Under the tail foot of a small passenger aircraft, two buffers of cellular polyurethane take the landing. Around them a 40 mm gap stays open between foot and ground. Please design the skirt that closes it, as one layer of two equal ones, so four pieces a year.

Datum is the middle of the foot's underside, which is flat, 303 mm long and 890 mm wide, with 25 mm corners. The buffers stand 3.5 mm forward of it and 280 mm to each side. They are 80 mm across and 40 mm high, and shorten by 25 mm at touchdown, swelling as they do. The skirt mustn't take their load.

A range sensor looks straight down from a point 46.5 mm aft and 60 mm to the right. The ground is paved, dry and dusty.

The skirt has to yield with the buffers, so it is soft foam: the two layers together must shorten from 40 to 15 mm and carry next to nothing. Each is 20 mm thick. It is cut flat from sheet, which needs no tool for four pieces, and both layers share one outline.

That outline is the foot's own, 303 × 890 mm with 25 mm corners, so the edge runs flush. Each buffer stands in a 100 mm hole, with 10 mm all round to swell into. Solid rubber keeps its volume and would swell to 80 × √(40/15) = 131 mm. These buffers are cellular, and their pores close as they shorten; but to stay within 100 mm they must lose at least 1 − (100/80)² × 15/40 = 41% of their volume, and they bulge most at mid-height. So before the foam is cut, press one buffer to 15 mm and measure it. If it grows wider than 100 mm, the holes must be widened to suit, and the window shortened by as much.

Between them I cut a window of 230 × 430 mm. It gives the range sensor a free view and leaves less foam to squeeze. The rim is still 33 mm wide in front and 40 mm behind, enough to glue to the foot. Between window and buffer holes, 15 mm of foam remain.

The model, in CadQuery:

```python
"""Sole, drawn as the lower layer. X points forward, Y left, Z up; the middle of the foot's underside lies at (396.5, 0, 40)."""

import cadquery as cq

FOOT_HALF = 445
FOOT_CORNER = 25
FOOT_Z = 40
FOOT_SIDE = [(245, FOOT_Z), (548, FOOT_Z), (548, 140), (390, 328), (245, 222)]
SOLE_T, SOLE_WINDOW = FOOT_Z / 2, (230, 430)  # two plies of soft foam hide the buffers
BUFFER_D = 80
STRUT_X = 400
RAIL_Y = 280
SIDES = (1, -1)

(rear, _), (front, _) = FOOT_SIDE[:2]
STRUTS = [(STRUT_X, side * RAIL_Y) for side in SIDES]

foot_plan = (
    cq.Workplane("XY")
    .center((rear + front) / 2, 0)
    .rect(front - rear, 2 * FOOT_HALF)
    .extrude(SOLE_T)
    .edges("|Z")
    .fillet(FOOT_CORNER)
)

window = (
    cq.Workplane("XY")
    .center(STRUT_X, 0)
    .rect(*SOLE_WINDOW)
    .extrude(SOLE_T)
    .edges("|Z")
    .fillet(FOOT_CORNER)
)

buffers = cq.Workplane("XY").pushPoints(STRUTS).circle(BUFFER_D / 2 + 10).extrude(SOLE_T)

result = foot_plan.cut(buffers).cut(window)
```
